Carries about 3 kg of electrics above a robot's battery. It is filled on the bench and lowered in. Datum: robot centre, tray underside; x forward, y left, mm.

- Ledges: M4 at (±109, ±150), between welded walls at x = ±121 that may be a millimetre or two out. Each carries the tray on three tabs, 20 wide, at y = −150, 0 and 150, which reach in to x = ±101; between the tabs it lies 6 lower.
- Battery top 10 below; deck 79 above.
- M4 pairs for cased units, as y (x, x): 131 (54, 106); 88 (52, 108); −4 (±22); −85 (−101, −9); −130 (19, 105); −160 (−96, −4); −212 (0, 108); −214 (−105, −19).
- Computer: M4 at (−90 and 20, 27 and 149).
- Controller standoffs: M3 at (48 and 108, −30 and 60).
- An upright fuse panel bears on a face at y = 188, with M4 at x = −95, 0, 95, 13 up.
- All screws go in from above or from the panel's side. 150 a year.

One sheet does it: flat for the units, with its left end bent up 21 mm to carry the fuse panel. That saves a bracket, and panel and tray can be wired together on the bench.

I use 3 mm 5052, which bends without cracking at an inside radius of 3. It gives the controller's M3 standoffs six turns of thread. Apart from the four fixing points and one tapped hole, all M4 points are holes for clinch nuts pressed in from behind, since nobody can hold a nut under the tray once it is in.

The tray is 236 wide, so it has 3 mm of air at each wall. Its four fixing holes are slots, 8.5 × 5.5, running across the bay. An M4 screw can then shift 2.25 either way along x and 0.75 along y, which takes up the welded frame's error. A clinch nut at (−96, −160), 7.9 across, would clear a ledge tab by only 1.05, so with the tray centred and the rear wall 2 mm in, it would land on the tab by about 1 mm. That hole is therefore tapped M4 in the sheet: its screw reaches only to x = −98, which clears the tab by 1 mm even then, and four turns of thread are enough for a 170 g relay.

For the same reason I ask the assembly's designer for washers 12 across on the four fixing screws, not 16. The computer's foot ends at x = −100, and with the rear wall 2 mm in, a 16 mm washer would reach x = −99; a 12 mm one stops at −101.

The part in FreeCAD (millimetres):

```python
"""Tray."""

import FreeCAD as App
import Part
from FreeCAD import Vector
import math

CLINCH = {3: (4.2, 6.3, 1.5), 4: (5.4, 7.9, 2), 5: (6.4, 8.7, 2), 8: (10.5, 12.7, 5.5)}  # self-clinching nuts: hole, body, height
CLINCH_HOLE = {m: size[0] for m, size in CLINCH.items()}


def pair(x, y):
    return [(x, -y), (x, y)]


def four(x, y):
    return pair(-x, y) + pair(x, y)


BAY_X = 121
TRAY_Z, TRAY_T, TRAY_X, TRAY_Y = 225, 3, BAY_X - 3, 238
TRAY_HEEL, TRAY_FLANGE = 188, 21  # its left end is bent up and carries the fuse panel
FUSE_PANEL_Z = 212
FUSE_PANEL_SCREWS = [(x, -23) for x in (-95, 0, 95)]
TRAY_SCREW, TRAY_SLOT = (109, 150), (8.5, 5.5)  # the slots take up the welded frame's scatter
LEDGE_Z = TRAY_Z - TRAY_T
COMPUTER_AT = (-35, 88)
COMPUTER_SCREWS = four(55, 61)
EAR_L = 12
UNITS = {"Fuse block": ((81, 0), (64, 66, 20)), "Contactor": ((80, 131), (40, 40, 30)), "Braking chopper": ((80, 88), (44, 44, 10)),
         "Converter": ((62, -130), (74, 74, 32)), "Network switch": ((-55, -85), (80, 56, 22)), "Safety relay": ((-50, -160), (80, 56, 24)),
         "Electronic fuse": ((54, -212), (96, 40, 22)), "Release converter": ((-62, -214), (74, 44, 20)),
         "Inertial unit": ((0, -4), (32, 28, 12)), "Charge diode": ((-210, 0), (56, 60, 20))}  # place and size
TRAY_UNITS = [unit for unit in UNITS if unit not in ("Fuse block", "Charge diode")]  # the block sits on the fuse panel, the diode on the rear axle plate, which cools it
CONTROLLER_AT = (78, 15)
CONTROLLER_SCREWS = four(30, 45)


def angle_section(foot, upright, t):
    """A right-angle bend of inside radius t in the YZ plane: the heel at the origin, the foot toward -y, the upright toward +z."""
    def bend(r):
        a = r * math.sqrt(0.5)
        return Part.Arc(Vector(0, -2 * t, 2 * t - r), Vector(0, -2 * t + a, 2 * t - a), Vector(0, -2 * t + r, 2 * t)).toShape()

    upright_side = Part.makePolygon([Vector(0, 0, 2 * t), Vector(0, 0, upright), Vector(0, -t, upright), Vector(0, -t, 2 * t)])
    foot_side = Part.makePolygon([Vector(0, -2 * t, t), Vector(0, -foot, t), Vector(0, -foot, 0), Vector(0, -2 * t, 0)])
    return Part.Face(Part.Wire(upright_side.Edges + [bend(t)] + foot_side.Edges + [bend(2 * t)]))


def slot(x, y, length, width, depth):
    """A slot along x, centred on (x, y), from z = 0 up."""
    r = width / 2
    h = length / 2 - r
    a, b = Vector(x - h, y - r, 0), Vector(x + h, y - r, 0)
    c, d = Vector(x + h, y + r, 0), Vector(x - h, y + r, 0)
    outline = Part.Wire([
        Part.LineSegment(a, b).toShape(),
        Part.Arc(b, Vector(x + h + r, y, 0), c).toShape(),
        Part.LineSegment(c, d).toShape(),
        Part.Arc(d, Vector(x - h - r, y, 0), a).toShape(),
    ])
    return Part.Face(outline).extrude(Vector(0, 0, depth))


def holes(face, points, d, depth):
    """Plain holes into a face: a placement whose z points out of the piece."""
    return [Part.makeCylinder(d / 2, depth, Vector(x, y, -depth)).transformed(face.toMatrix()) for x, y in points]


def lift(z):
    return App.Placement(Vector(0, 0, z), App.Rotation())


def about(centre, points):
    return [(centre[0] + x, centre[1] + y) for x, y in points]


def ears(unit):
    half = UNITS[unit][1][0] / 2 + EAR_L / 2
    return [(-half, 0), (half, 0)]


TAB_THREAD = about(UNITS["Safety relay"][0], ears("Safety relay"))[0]  # tapped M4: a clinch nut here could land on a ledge tab
TRAY_NUTS = about(COMPUTER_AT, COMPUTER_SCREWS) + [p for unit in TRAY_UNITS for p in about(UNITS[unit][0], ears(unit)) if p != TAB_THREAD]
TRAY_THREADS = about(CONTROLLER_AT, CONTROLLER_SCREWS)
FUSE_FACE = App.Placement(Vector(0, TRAY_HEEL + TRAY_T, FUSE_PANEL_Z), App.Rotation(Vector(1, 0, 0), -90))
FLANGE_FACE = lift(-LEDGE_Z) * FUSE_FACE * lift(-TRAY_T)

tray = angle_section(TRAY_HEEL + TRAY_Y, TRAY_FLANGE, TRAY_T).extrude(Vector(2 * TRAY_X, 0, 0))
tray = tray.translated(Vector(-TRAY_X, TRAY_HEEL, 0))
corners = [e for e in tray.Edges if abs(e.CenterOfMass.y + TRAY_Y) < 0.01 and abs(e.Length - TRAY_T) < 0.01]
tray = tray.makeFillet(3, corners)

cutters = [slot(x, y, *TRAY_SLOT, TRAY_T) for x, y in four(*TRAY_SCREW)]
for face, points, d in ((lift(TRAY_T), TRAY_NUTS, CLINCH_HOLE[4]), (lift(TRAY_T), TRAY_THREADS, 3), (lift(TRAY_T), [TAB_THREAD], 4), (FLANGE_FACE, FUSE_PANEL_SCREWS, CLINCH_HOLE[4])):
    cutters += holes(face, points, d, TRAY_T)

result = tray.cut(cutters)
Part.show(result)
```
